- Holds the block that crops one carrier edge of the strip at the exit of a stamping die.
- Datum: the block's centre line and the shoe's face; "inward" means toward the strip's middle.
- Block: 24 mm along the feed, 56 mm across it, corners of 3.5 mm radius. Its foot is 14 mm from the shoe. Two M10 screws, 14.5 mm either side of centre across the feed, run through it into the shoe.
- Shoe: 10.012 mm dowels standing 12 mm proud, at the centre and 76 mm inward; two M10 threads 96 mm inward, 10.5 mm either side of the line.
- Accuracy: block within 0.02 mm of the centre dowel.
- Load: 2,300 N toward the shoe, up to 60 times a minute.
- Room: 27 mm upstream, 38 mm downstream; a moving plate comes within 46 mm of the shoe.
- The opposite side has the same pattern, turned 180°.
- Four a year.

Screws alone would let the block wander by their hole clearance, so the base locates it. It is a 48 x 144 x 22 mm plate milled from C45. The two sides differ only by a half turn, so one part serves both.

The block stands in a pocket 8 mm deep with 0.01 mm of play a side. The 10.025 mm dowel hole lies directly under it and opens through the pocket's floor, so both are cut in one set-up. The dowel measures 10.012 mm and adds about 0.007 mm, which keeps the block within 0.017 mm.

The second dowel hole only squares the base.

The block's own screws pass through 11 mm holes in the floor and clamp block and base together. Two more M10 screws hold the inward end.

The floor carries 2,300 N on about 1,065 mm², or 2.2 MPa, so the steel stays unhardened. Walls 12 mm thick back the block along the feed.

CAD program (CadQuery, mm):

```python
"""End base. The origin is the middle of its underside, on the shoe's face and 38 mm inward of the block's centre; X runs along the feed, Y outward, Z away from the shoe."""

import cadquery as cq


def both(points):
    """Each place at +y and at -y."""
    return [(x, side * y) for x, y in points for side in (1, -1)]


CORNER_R = 3.5
EDGE = 1
PLATE_PLAY = 0.01
CLEAR = {5: 5.5, 6: 6.6, 8: 9, 10: 11, 12: 13.5, 20: 22}  # ISO 273
CBORE = {5: 10, 8: 14, 10: 17, 12: 22}
DOWEL_PLAY = 0.025
FACE_CBORE = 11
BASE_W = 48
BASE_L = 144
BASE_T = 22
BLOCK_Z = 14
BLOCK_W = 24
BLOCK_L = 56
BLOCK_Y = 38
BASE_DOWEL_D = 10
BASE_DOWEL_DEPTH = 16
BASE_DOWEL_HOLES = both([(0, BLOCK_Y)])
BASE_HOLES, BLOCK_HOLES = [(-10.5, -58), (10.5, -58)], both([(0, 14.5)])

pocket = (
    cq.Workplane("XY", origin=(0, BLOCK_Y, BLOCK_Z))
    .rect(BLOCK_W + 2 * PLATE_PLAY, BLOCK_L + 2 * PLATE_PLAY)
    .extrude(BASE_T - BLOCK_Z)
    .edges("|Z")
    .fillet(CORNER_R + PLATE_PLAY)
)

result = (
    cq.Workplane("XY")
    .rect(BASE_W, BASE_L)
    .extrude(BASE_T)
    .edges("|Z")
    .fillet(CORNER_R)
    .faces(">Z")
    .edges()
    .chamfer(EDGE)
    .cut(pocket)
    .faces(">Z")
    .workplane(origin=(0, BLOCK_Y, 0))
    .pushPoints(BLOCK_HOLES)
    .hole(CLEAR[10])
    .faces("<Z")
    .workplane(origin=(0, 0, 0))
    .pushPoints(BASE_DOWEL_HOLES)
    .hole(BASE_DOWEL_D + DOWEL_PLAY, BASE_DOWEL_DEPTH)
    .faces(">Z")
    .workplane(origin=(0, 0, 0))
    .pushPoints(BASE_HOLES)
    .cboreHole(CLEAR[10], CBORE[10], FACE_CBORE)
)
```
